The upper half of a drone's hollow arm and motor pod. Datum: the arm's fold pivot; x along the arm, z up.
- Lower half: meets it at z 0 up to x 112, rising to z 13.5 from x 285.
- Metal root: a spigot 25.2 mm across, x 52 to 108.
- A carbon strap, 1 mm thick, is bonded inside along the crown, 45° to each side, x 52 to 284. Carbon tape 0.5 mm thick is wound round the neck up to x 112.
- A locking collar, 33.1 mm bore, slides over the neck to x 100.
- Antenna at x 304, z 30: 2.9 mm tapping screws 14 mm fore and aft, 5 mm cable hole.
- Pod lid on z 31: 2.9 mm tapping screws at x 382.5 and 457.5, y ±10. A controller, 56 × 32 × 13 mm, hangs through it.
- Lamp window in the nose: 36 × 14 mm, centred on z 13.5.
- Motor at x 432: 140 N lift.
- Rain; 400 a year.

Up to x 284 the strap takes the bending, so the shell has to hold the arm's shape, carry shear and close the pod. Beyond the strap the shell also bends alone, under at most 140 N × 148 mm = 20.7 N m. PA6-GF30 with a 2.5 mm wall does that at about 8.5 MPa, against some 100 MPa for the moist plastic, and 400 a year justify a mould.

The wall is 2 mm under the tape, and thins to about 1.5 mm along the pod's shoulder, near z 16. At most 140 N × 58 mm = 8.1 N m is left there; two upright walls 1.5 mm thick and 28 mm high would carry that at 21 MPa.

The mould opens straight up. The parting follows the arm's widest line, so nothing is undercut. It also crosses the lamp window at mid-height, which leaves half a slot in each shell and needs no side core. The lid's opening tapers by 3°.

The neck is 32.6 mm across, free inside the collar. A bed 0.5 mm deep takes the wound tape flush. Beside the strap the shell thickens inward to within 0.15 mm of the spigot, for glue.

Six bosses, 5.2 mm at the tip and wider toward the skin, take the tapping screws. Their pilot holes are drilled in a jig afterwards. The part is symmetrical, so it serves left and right arms.

The part in build123d (millimetres):

```python
"""Arm top."""

import functools
import math
from bisect import bisect
from build123d import *

ARM_LEN = 432  # pivot to motor
MOTOR_TOP, MOTOR_LEAN = 0, 2  # the motor's seat, and its lean toward the arm's pivot
SHELL = 2.5
ARM_R = 16.5
ARM_NECK = 16.3
ARM_START = 52
ARM_SPIGOT = 108
ARM_ROWS = [(ARM_START, ARM_NECK, -ARM_NECK, ARM_NECK, 2), (112, ARM_NECK, -ARM_NECK, ARM_NECK, 2), (150, 17.5, -17.5, 16.5, 2.7), (195, 18, -18.5, 16.5, 3), (235, 18, -12, 22, 3.2), (285, 18, -3, 30, 3.4), (400, 18, -3, 30, 3.4)]  # x, half width, bottom, top, fullness
CAP_ARC = 45
CAP_PLY = 1
CAP_GLUE = 0.1
WRAP_END, WRAP_T = 112, 0.5  # carbon tape wound round the neck, flush with the shells
POD_TOP, POD_MID = 31, 13.5
POD_FILLET, POD_NECK, KEEL_RUNOUT = SHELL / 2, ARM_LEN - 49, 20  # inside, round the pod's floor; from POD_NECK the arm's keel rises into that floor at this angle
POD_ROWS = [(-4, -46, 45, 43, 17), (11, -58, 55, 46, 19), (16, -58, 55, 46, 19), (24, -58, 44, 36, 15), (POD_TOP, -58, 35, 26, 12)]  # z, tail, nose, half width, half width of the nose
LID_X = ARM_LEN - 12
LID_SCREW, POD_WINDOW = (37.5, 10), (62, 38)
LENS, LENS_X = (36, 14), ARM_LEN + 45
ANTENNA_X, ANTENNA_SEAT, ANTENNA_SCREW = 304, 30, 14
PILOT = {2.2: 1.75, 2.9: 2.3}
UP, DOWN = (Align.CENTER, Align.CENTER, Align.MIN), (Align.CENTER, Align.CENTER, Align.MAX)
CUT = Mode.SUBTRACT
BOTH = (-1, 1)


def sin(a):
    return math.sin(math.radians(a))


def cos(a):
    return math.cos(math.radians(a))


def facing(at, way):
    """A place whose z points that way."""
    return Location(Plane(at, z_dir=way))


def corners(x, y):
    return [(i * x, j * y) for i in BOTH for j in BOTH]


def both_sides(side):
    """An outline from its half at positive y."""
    return [*side, *[(p[0], -p[1], *p[2:]) for p in side[::-1]]]


def both_ends(side):
    """An outline from its half at positive x."""
    return [*side, *[(-p[0], *p[1:]) for p in side[::-1]]]


def contour(points):
    """A flat face through corners (x, y) or (x, y, radius)."""
    spots, turns = [Vector(p[0], p[1]) for p in points], []
    for k, p in enumerate(points):
        here, r = spots[k], p[2] if len(p) > 2 else 0
        a, b = (spots[k - 1] - here).normalized(), (spots[(k + 1) % len(spots)] - here).normalized()
        half = a.get_angle(b) / 2
        reach = r * cos(half) / sin(half)
        turns.append((here + a * reach, here + (a + b).normalized() * (r / sin(half) - r), here + b * reach) if r else (here,))
    edges = []
    for turn, following in zip(turns, turns[1:] + turns[:1]):
        if len(turn) == 3:
            edges.append(Edge.make_three_point_arc(*turn))
        if (following[0] - turn[-1]).length > 1e-6:
            edges.append(Edge.make_line(turn[-1], following[0]))
    face = Face(Wire(edges))
    return face if face.normal_at().Z > 0 else -face


def prism(points, axis, start, end, mode=Mode.ADD):
    """Extrudes an outline along an axis; the outline is in the other two, in the order x, y, z."""
    plane, way = {"x": (Plane.YZ, 1), "y": (Plane.XZ, -1), "z": (Plane.XY, 1)}[axis]
    extrude(plane.offset(way * start) * contour(points), amount=way * (end - start), dir=plane.z_dir, mode=mode)


def bore(d, depth, lead=0):
    Cylinder(d / 2, depth, align=DOWN, mode=CUT)
    if lead:
        Cone(d / 2, d / 2 + lead, lead, align=DOWN, mode=CUT)


def between(rows, x):
    """The row at x, on curves that pass through the given rows and never overshoot them."""
    rates = [[(v - u) / (b[0] - a[0]) for u, v in zip(a, b)] for a, b in zip(rows, rows[1:])]
    slopes = [rates[0], *([2 * p * q / (p + q) if p * q > 0 else 0 for p, q in zip(a, b)] for a, b in zip(rates, rates[1:])), rates[-1]]
    k = min(max(bisect([r[0] for r in rows], x) - 1, 0), len(rows) - 2)
    h = rows[k + 1][0] - rows[k][0]
    t = (x - rows[k][0]) / h
    return [(1 + 2 * t) * (1 - t) ** 2 * a + t * (1 - t) ** 2 * h * p + t * t * (3 - 2 * t) * b + t * t * (t - 1) * h * q for a, b, p, q in zip(rows[k], rows[k + 1], slopes[k], slopes[k + 1])]


def stations(start, end, count):
    return [start + (end - start) * k / (count - 1) for k in range(count)]


def closed_curve(points):
    return Face(Wire([Edge.make_spline([Vector(p) for p in points], periodic=True, parameters=list(range(len(points) + 1)))]))


def motor_seat():
    return Location((ARM_LEN, 0, MOTOR_TOP), (0, -MOTOR_LEAN, 0))


def arm_section(x, half, low, high, full, wall=0):
    rays = [(sin(15 * k), cos(15 * k)) for k in range(24)]
    reach = [(abs(y) ** full + abs(z) ** full) ** (-1 / full) for y, z in rays]
    return closed_curve([(x, (half - wall) * r * y, (low + high) / 2 + ((high - low) / 2 - wall) * r * z) for (y, z), r in zip(rays, reach)])


def pod_plan(z, tail, nose, half, tip, wall=0):
    side = [(tail + wall, tip + 2 - wall / 2), (wall / 2 - 22, half - wall), (21 - wall / 2, half - wall), (nose - wall, tip - wall / 2)]
    return Plane.XY.offset(z) * contour(both_sides([(ARM_LEN + x, y, 16 - wall) for x, y in side]))


def arm_stations(wall):
    return stations(ARM_START - 2 * wall, ARM_ROWS[-1][0], 24)


@functools.cache
def arm_form(wall=0):
    """The outside of arm and pod; with a wall, the room inside."""
    rows = [*POD_ROWS[:3], (POD_ROWS[3][0] - wall / 2, *POD_ROWS[3][1:]), (POD_TOP - wall, *POD_ROWS[4][1:])]
    with BuildPart() as pod:
        loft([pod_plan(*row, wall) for row in rows], ruled=True)
        split(bisect_by=Plane(motor_seat()).offset(wall))
        if wall:
            fillet(pod.faces().sort_by(Axis.Z)[0].edges(), POD_FILLET)
    with BuildPart() as form:
        loft([arm_section(*between(ARM_ROWS, x), wall) for x in arm_stations(wall)])
        split(bisect_by=Plane((POD_NECK, 0, ARM_ROWS[-1][2]), z_dir=(-sin(KEEL_RUNOUT), 0, cos(KEEL_RUNOUT))).offset(wall))
        add(pod.part)
        if not wall:
            with Locations(facing((WRAP_END, 0, 0), (1, 0, 0))):  # bed of the wrap
                add(make_ring(2 * (ARM_NECK - WRAP_T), 2 * ARM_R + 2, WRAP_END), rotation=(180, 0, 0), mode=CUT)
    return form.part


@functools.cache
def arm_below():
    """All that lies under the parting, which follows the arm's widest line."""
    middle = [(x, sum(between(ARM_ROWS, x)[2:4]) / 2) for x in stations(ARM_ROWS[1][0], ARM_ROWS[5][0], 12)]
    with BuildPart() as below:
        with BuildSketch(Plane.XZ):
            with BuildLine():
                Spline(*middle, tangents=[(1, 0), (1, 0)])
                Polyline(middle[-1], (ARM_LEN + 125, POD_MID), (ARM_LEN + 125, -70), (0, -70), (0, 0), middle[0])
            make_face()
        extrude(amount=90, both=True)
    return below.part


def arm_bosses():
    """Place and top of the screw bosses under the upper shell."""
    return [*[((LID_X + x, y), POD_TOP) for x, y in corners(*LID_SCREW)], *[((ANTENNA_X + side * ANTENNA_SCREW, 0), ANTENNA_SEAT) for side in BOTH]]


SPIGOT_R = ARM_NECK - SHELL - CAP_PLY - 2 * CAP_GLUE


def neck_pads():
    """Beside the carbon strap the shell reaches in to the spigot."""
    edge, inner = (ARM_NECK - SHELL) * sin(CAP_ARC) + 0.4, SPIGOT_R + 0.15
    with BuildPart() as pads:
        revolve(contour([(0, inner), (ARM_SPIGOT, inner), (ARM_SPIGOT + 10, ARM_NECK), (0, ARM_NECK)]), Axis.X)
        prism(both_ends([(edge - 0.3, -ARM_R), (edge + 0.5, 0), (edge - 0.3, ARM_R)]), "x", 0, ARM_SPIGOT + 10, CUT)
    return pads.part


@functools.cache
def arm_hollow():
    """The room with its bosses, and the windows for lid and lamp."""
    with BuildPart() as hollow:
        add(arm_form(SHELL))
        add(neck_pads(), mode=CUT)
        with Locations(*[(*at, top - 1) for at, top in arm_bosses()]):
            Cone(2.6, 2.9, 6, align=DOWN, mode=CUT)
        with BuildSketch(Plane.XY.offset(POD_TOP - 6)):
            with Locations((LID_X, 0)):
                RectangleRounded(POD_WINDOW[0] + 0.6, POD_WINDOW[1] + 0.6, 5)
        extrude(amount=9, taper=3)
        with BuildSketch(Plane.YZ.offset(LENS_X)):
            with Locations((0, POD_MID)):
                SlotOverall(*LENS)
        extrude(amount=18)
    return hollow.part


@functools.cache
def arm_shell():
    with BuildPart() as shell:
        add(arm_form())
        add(arm_hollow(), mode=CUT)
    return shell.part


def arm_top_holes():
    """Place, size and depth of the holes drilled down into the upper shell."""
    return [*[((*at, top + 0.1), PILOT[2.9], 7.6) for at, top in arm_bosses()], ((ANTENNA_X, 0, ANTENNA_SEAT + 0.1), 5, 3.5)]


def make_ring(inside, outside, width):
    """A plain ring along z; it cuts the bed for the wound tape."""
    with BuildPart() as ring:
        Cylinder(outside / 2, width, align=UP)
        if inside:
            Cylinder(inside / 2, width, align=UP, mode=CUT)
    return ring.part


with BuildPart() as shell:
    add(arm_shell())
    add(arm_below(), mode=CUT)
    for at, d, depth in arm_top_holes():
        with Locations(at):
            bore(d, depth)

result = shell.part
```
